Each engine door of a drilling rig closes with a bought quarter-turn handle. The cam on the handle's inner end swings behind a keeper and holds the door shut.

Sizes from the handle's axis:
- The handle ends in an 8 mm square, 3.6 mm long, with an M6 thread in its end. A bolt head 10 mm across flats must clamp the cam against an 18 mm shoulder.
- The keeper begins 27 mm away. Its ramp rises over the first 8 mm; beyond that it is flat.
- A post stands 47 mm away, and the cam must not touch it.
- Turned by 90°, the cam must clear the keeper.
- It holds about 200 N at the keeper, from the door's seal and a hand pulling.
- Dust, vibration and damp.
- 24 pieces a year.

The clamp decides the thickness. The square is 3.6 mm long, so a 4 mm plate stands 0.4 mm proud and the bolt grips the cam, not the handle. I cut it by laser from S355 and have it zinc-plated against damp.

The hole is 8.3 mm square, an easy fit on the handle. The bolt head still covers its flats.

The tip reaches 44 mm. That puts it 17 mm behind the keeper, well past the ramp, and leaves 3 mm to the post. The hub has a 12 mm radius, so after a quarter turn it is 15 mm clear of the keeper.

Beside the hole 15.7 mm of width remain. With 200 N at about 40 mm the bending stress is 8,000 / (15.7 × 4² / 6) = 190 MPa, roughly half the yield. The rounded tip, 20 mm wide, rides up the ramp without catching.

CAD program (OpenSCAD, mm):

```openscad
// Latch cam.

$fn = 96;

thickness = 4;
pivot_r = 12;
tip_r = 10;
reach = 34;
square_hole = 8.3;
eps = 0.01;

difference() {
    hull() {
        cylinder(h = thickness, r = pivot_r);
        translate([reach, 0, 0])
            cylinder(h = thickness, r = tip_r);
    }
    translate([-square_hole / 2, -square_hole / 2, -eps])
        cube([square_hole, square_hole, thickness + 2 * eps]);
}
```
